- Sits between a turning clamp screw and a block plane's blade, so that the blade isn't twisted.
- Datum: blade top face and screw axis.
- The blade may have a 13 mm wide slot running under the axis, or solid steel.
- Screw: 9 mm flat foot that pushes the pad. Below the foot is a 4.5 mm shoulder 1.7 mm long, then an end flared to 5.8 mm that keeps the pad on. The flare ends 2.5 mm below the foot and must not touch the blade.
- The pad must stay still while the screw turns, with a little end play.
- Force: up to 615 N.
- Room: 25 mm across.
- 20,000 a year.

The pad has to bridge a 13 mm gap and also leave room underneath for the screw's flared end. A dished washer does both. It is stamped from 1.5 mm S355 and zinc plated.

The outside diameter is 19 mm, which leaves a 3 mm deep segment on each side of the slot. Together they have about 57 mm², so 615 N presses the blade with only 11 MPa.

The middle is raised by 1.2 mm over a 10 mm circle. With the sheet's thickness, the screw's foot then stands 2.7 mm above the blade and the flare clears it by 0.2 mm.

The 4.7 mm hole turns freely on the 4.5 mm shoulder but can't pass the 5.8 mm flare. The sheet is 0.2 mm thinner than the shoulder is long, and that is the end play that keeps the pad from being pinched.

CAD program (CadQuery, mm):

```python
"""Clamp pad."""

import cadquery as cq

SHEET = 1.5
CLAMP_PAD_D, DISH_D, DISH_H, PAD_HOLE = 19, 10, 1.2, 4.7

# A dished washer that bridges the blade's slot and stands still while the screw turns
top = [(PAD_HOLE / 2, DISH_H), (DISH_D / 2, DISH_H), (DISH_D / 2 + DISH_H, 0), (CLAMP_PAD_D / 2, 0)]

result = (
    cq.Workplane("XZ")
    .polyline([*top, *[(r, z + SHEET) for r, z in top[::-1]]])
    .close()
    .revolve(360, (0, 0, 0), (0, 1, 0))
)
```
